The robot's whole arm stands on this upright shaft and is slewed by it. Heights run from the middle of its worm wheel, upward.

- Worm wheel: 25 mm bore, 20 mm wide, two opposite 8 mm keyways.
- Taper roller bearings, 25 × 47 × 15, against both faces of the wheel.
- Seal sleeve, 25 mm bore, from 25 to 35.
- The arm's neck, from 35 to 83: 25 mm bore with two opposite keyways for 8 × 36 mm keys centred at 55, and a 12 mm passage for leads above it.
- An encoder ring, 25 mm bore and 5 mm thick, below the lower bearing, with 1.5 mm between them.

Slewing torque is 165 N m, 250 at peak. The arm's overturning moment is 136 N m, or 250 if the shoulder stalls. Leads pass down the middle and twist there through 340°. Sixty a year.

Bending decides this one. Where the neck's key seats begin, the hollow section has a modulus of about 0.97 cm³, so a stalled shoulder gives 250 / 0.97 = 258 MPa. Quenched and tempered 42CrMo4 bears that; a mild steel would not.

The column is turned and drilled from both ends, and its key seats are milled. The bore is 12 mm, to match the neck's passage, and leaves 2.5 mm of wall under the keys. Its lower mouth flares to 18 mm, so the twisting leads do not rub on an edge.

Wheel and bearings sit on 25.015 mm, a light press. The neck's length is 24.96 mm, so the arm can be lifted off. A 28 mm collar, 1.5 mm wide, stops the lower bearing and spaces the encoder ring from it.

The model, in build123d:

```python
"""Turret column. z runs down from the middle of the worm wheel, so the brief's heights are negative here."""

import math
from build123d import *

GLUE, LEAD_IN = 0.1, 0.4


class Sizes:
    """A set of named sizes."""

    def __init__(self, **sizes):
        self.__dict__.update(sizes)

    def but(self, **sizes):
        return Sizes(**{**vars(self), **sizes})


BIG_MOTOR = Sizes(name="Large", d=42, head=62, can=98, boss=22, pcd=32, m=4, shaft=10, out=28, key=3, key_l=14)
BEARINGS = {"6001": (12, 28, 8), "6005": (25, 47, 12), "6802": (15, 24, 5), "6805": (25, 37, 7), "6807": (35, 47, 7), "6808": (40, 52, 7), "708": (8, 22, 7), "7901": (12, 24, 6),
            "QJ203": (17, 40, 12), "32005": (25, 47, 15), "NCF3005": (25, 47, 16), "HK1212": (12, 18, 12), "HK2012": (20, 26, 12)}
BIG = Sizes(name="Large", worm="Large worm", module=2.5, teeth=20, centres=36, lean=0, worm_d=19, lead_angle=7.5, wheel_d=59, face_w=16, wheel_w=20, wheel_hub=35, thread=12.5,
            paired=False, far="HK1212", far_x=-18, far_count=1, near="QJ203", near_x=27, collar_d=22, collar_x=23, tunnel=25,
            adapter_x=45, adapter_d=44, adapter_l=11, adapter_screw_x=50.5, motor=BIG_MOTOR,
            shaft=25, bore=12, key=8, key_l=20, link_key_z=-55, link_key_l=36, bearing="NCF3005", below=0, above=0, room=60, half=30,
            seal=(30, 40, 4), link_z=-35, chamber=41, encoder=5, encoder_gap=1.5, ring_step=19, ring_collar=52, ring_flat=25.5, cap_d=62, cap_floor=26.5, cap_top=45, cap_m=4,
            drum_r=34, socket_x=36, spigot_l=40, way_r=25, way_d=6.4, way_angles=(17, 37), way_end=24, way_turn=48, slip_ring=40, plug=(16, 18, 6))
SLEW = BIG.but(bearing="32005", seal=(30, 40, 7))  # the turret: taper rollers take the arm's overturning moment
SLIP_RING_D = 12.5
ARM_OFFSET, LINK_HUB_W = 58, 48
KEYS = {2: (2, 1.2, 1), 3: (3, 1.8, 1.4), 4: (4, 2.5, 1.8), 5: (5, 3, 2.3), 8: (7, 4, 3.3)}  # DIN 6885: height, depth in the shaft, depth in the hub
PLAY = 0.04
TIGHT = 0.015
CUT = Mode.SUBTRACT


def half_section(*corners, axis=None):
    """The half section of a round shape from corners (diameter, z) or (diameter, z, chamfer)."""
    spots = [Vector(c[0] / 2, c[1]) for c in corners]
    points = []
    for k, (spot, corner) in enumerate(zip(spots, corners)):
        beside = (spots[k - 1], spots[(k + 1) % len(spots)])
        points += [spot + (other - spot).normalized() * corner[2] for other in beside] if len(corner) > 2 else [spot]
    return (axis or Location()) * Plane.XZ.location * Face(Wire.make_polygon(points))


def turn(*corners, axis=None, mode=Mode.ADD):
    """Revolves a half section about z, or about the z of axis."""
    revolve(half_section(*corners, axis=axis), Axis.Z.located(axis or Location()), mode=mode)


def tangents(circles):
    """The direction of the outward normal on each run from one circle (x, y, r) to the next, counter-clockwise."""
    return [math.atan2(b[1] - a[1], b[0] - a[0]) - math.acos((a[2] - b[2]) / math.dist(a[:2], b[:2])) for a, b in zip(circles, circles[1:] + circles[:1])]


def wrap(*circles):
    """The face that a string round these circles (x, y, r) encloses."""
    normals = tangents(circles)
    on = lambda c, a: (c[0] + c[2] * math.cos(a), c[1] + c[2] * math.sin(a))
    edges = []
    for k, (c, leave) in enumerate(zip(circles, normals)):
        arrive = normals[k - 1]
        if c[2]:
            edges.append(Edge.make_three_point_arc(on(c, arrive), on(c, arrive + (leave - arrive) % math.tau / 2), on(c, leave)))
        edges.append(Edge.make_line(on(c, leave), on(circles[(k + 1) % len(circles)], leave)))
    return Face(Wire(edges))


def prism(shape, z0, z1, on=Plane.XY, mode=Mode.ADD):
    extrude(on.offset(z0).location * shape, z1 - z0, dir=on.z_dir, mode=mode)


def key_seat(shaft, key, length, z, toward=0):
    """A shaft's keyway, toward x or so many degrees from it."""
    ends = wrap((0, z - (length - key) / 2, key / 2), (0, z + (length - key) / 2, key / 2))
    prism(ends, shaft / 2 - KEYS[key][1], shaft, Plane(Rot(0, 0, toward) * Plane.YZ.location), CUT)


TWIN = (90, 270)  # a joint's two keys lie opposite each other


def twin_key_seats(drive, length, z):
    for toward in TWIN:
        key_seat(drive.shaft, drive.key, length, z, toward)


def bearing_top(drive):
    return drive.wheel_w / 2 + drive.above + BEARINGS[drive.bearing][2]


def shaft_top(drive):
    return bearing_top(drive) + drive.encoder_gap + drive.encoder


LINK_SHAFT_END = BIG.link_z - LINK_HUB_W + 0.5
drive = SLEW

d, collar, seat, start, end = drive.shaft, bearing_top(drive), drive.shaft + TIGHT, shaft_top(drive), LINK_SHAFT_END
capsule, floor = SLIP_RING_D + GLUE, start - drive.slip_ring
bore = [(drive.bore, start, 3), (drive.bore, end, 1)] if drive is SLEW else [(capsule, start, LEAD_IN), (capsule, floor), (drive.bore, floor), (drive.bore, end + 17), (10, end + 17), (10, end)]
with BuildPart() as shaft:
    turn((d - PLAY, end, 0.5), (d - PLAY, -collar - 0.5), (seat, -collar), (seat, collar), (d + 3, collar), (d + 3, collar + drive.encoder_gap), (d, collar + drive.encoder_gap), (d, start, 0.3), *bore)
    twin_key_seats(drive, drive.key_l + drive.key, 0)
    twin_key_seats(drive, drive.link_key_l, drive.link_key_z)
    if drive is not SLEW:
        prism(wrap((0, -ARM_OFFSET - 3, 5), (0, -ARM_OFFSET + 6, 5)), -d, 0, Plane.YZ, CUT)  # a slot for the leads, only in the arm's other joint shafts; this column has none

result = shaft.part
```
